The robot's motor drivers and converters sit on a tray above the main water pipe. Design the post that carries it, one of four.

- Datum: the top of the hull's floor, a 4 mm mild steel sheet that must stay watertight and unpierced.
- The tray's underside is 186 mm above the floor. The tray is 5 mm thick, with a 9 mm hole for an M8 × 16 screw over each post.
- The pipe's side passes 53 mm from the nearest post's axis.
- A battery rail, 12 mm high and welded to the floor, has its edge 17 mm behind the axes of the two rear posts.
- Tray and units weigh 8 kg, on four posts: two 220 mm apart and, 123 mm behind them, two 420 mm apart. The centre of mass lies about 29 mm ahead of the front pair. Allow 5 g in any direction.
- The tray must come out from above with a hex key.
- The hull is dry inside but may sweat.

We need 240 a year.

The floor can't be drilled, so the post is welded to it, and mild steel S235 matches the sheet. I turn it from 25 mm bright bar, which needs no cut on its diameter beyond a 1 mm chamfer at the top.

Sideways shock decides the thickness. A quarter of it is 8 × 9.81 × 5 / 4 = 98 N. The load lies 90 mm ahead of the posts' middle, so it also twists the tray, and a front post takes 119 N at its top, which is 22 N m at the foot. On a 25 mm bar that is 14 MPa. Up or down, a front post takes 242 N, which is under 1 MPa. So the post is much stronger than it needs to be. The diameter is there for the ends: a wide foot to weld on thin sheet, and a broad seat round the screw.

The length is 186 mm, faced at both ends so the four tops lie level. An M8 hole 16 mm deep takes the screw, which reaches 11 mm into it past the tray. The hole is blind, so the floor stays closed. The post is coated along with the hull.

The battery rail leaves 4.5 mm behind each rear post, too narrow for a torch. The seam stops short there, and sealer shuts the gap after coating. With a third of its round missing, a 3 mm fillet sees about 54 MPa from 98 N fore and aft, which it bears easily.

The part in CadQuery (millimetres):

```python
"""Tray post."""

import cadquery as cq

BELLY = 175
HULL_PLATE = 4
FLOOR = BELLY + HULL_PLATE
TRAY_Z = 365

length = TRAY_Z - FLOOR
post = (
    cq.Workplane("XY")
    .circle(25 / 2)
    .extrude(length)
    .faces(">Z")
    .chamfer(1)
    .faces(">Z")
    .workplane()
    .hole(8, 16)  # M8
)

result = post
```
